- Long top edge of a rectangular frame that two people drop round a block of cans and pull along. The frame measures 1,280 x 405 mm outside and is 85 mm high.
- Datum: the frame's outer top edge, at mid-length.
- A plastic skirt, 10 mm thick, hangs inside. Its top edge is 4 mm below the datum and its outer face 4 mm inward. It has nine 7 mm holes, 145 mm apart, 15 mm below the datum, for M4 screws put in from inside.
- The short sides join at square corners and carry the handles.
- The cans stand in layers 76 mm high, on the same surface as the frame.
- Load: 150 N of cans pushing sideways along the whole length.
- The frame is lifted by hand many times an hour, so weight matters. Washed daily.
- 48 a year.

The rim is a light beam between the two handled ends, and the skirt needs something to hang from. Stainless angle of 25 x 25 x 4 mm does both. One leg lies flat over the skirt and takes the sideways push; the other hangs down outside it and takes the screws. The flat leg reaches 11 mm in past the skirt, 5 mm above the cans.

With 150 N spread over 1,280 mm the bending moment is 24 N m. An angle pushed along one leg bends askew: it bows 3 mm outward and nearly 2 mm upward, at about 53 MPa, without counting the skirt. The steel yields at about 200 MPa. The piece weighs under 2 kg.

Both ends are sawn at 45 degrees, so the corners close on both legs and can be welded smooth for the hands. Nine M4 threads, 145 mm apart, go straight into the 4 mm leg. No nut or screw head then stands out where a hand or sleeve could catch. The skirt's wide holes take up its growth, so the threads can stay plain round holes.

The part in OpenSCAD (millimetres):

```openscad
// Long rim.

$fn = 96;

HAND_L = 1280;
HAND_H = 85;
RIM = 25;
RIM_T = 4;
RIM_SCREW_Z = HAND_H - 15;
LONG_SCREWS = [for (k = [0:8]) (k - 4) * 145];
eps = 0.01;

module holes(d, depth, points) {
    for (p = points)
        translate(p)
            rotate([0, 90, 0])
                translate([0, 0, -eps])
                    cylinder(d = d, h = depth + 2 * eps);
}

module angle_section(leg, t) {
    polygon([[0, 0], [leg, 0], [leg, t], [t, t], [t, leg], [0, leg]]);
}

// The side view between the saw cuts: 45 degrees at both ends, longest at x = 0.
module mitred(length) {
    low = -eps;
    high = RIM + eps;
    translate([0, RIM + eps, 0])
        rotate([90, 0, 0])
            linear_extrude(RIM + 2 * eps)
                polygon([
                    [low, low - length / 2],
                    [high, high - length / 2],
                    [high, length / 2 - high],
                    [low, length / 2 - low]
                ]);
}

// x points into the frame, y down
difference() {
    intersection() {
        linear_extrude(HAND_L + 2, center = true)
            angle_section(RIM, RIM_T);
        mitred(HAND_L);
    }
    holes(4, RIM_T, [for (z = LONG_SCREWS) [0, HAND_H - RIM_SCREW_Z, z]]);
}
```
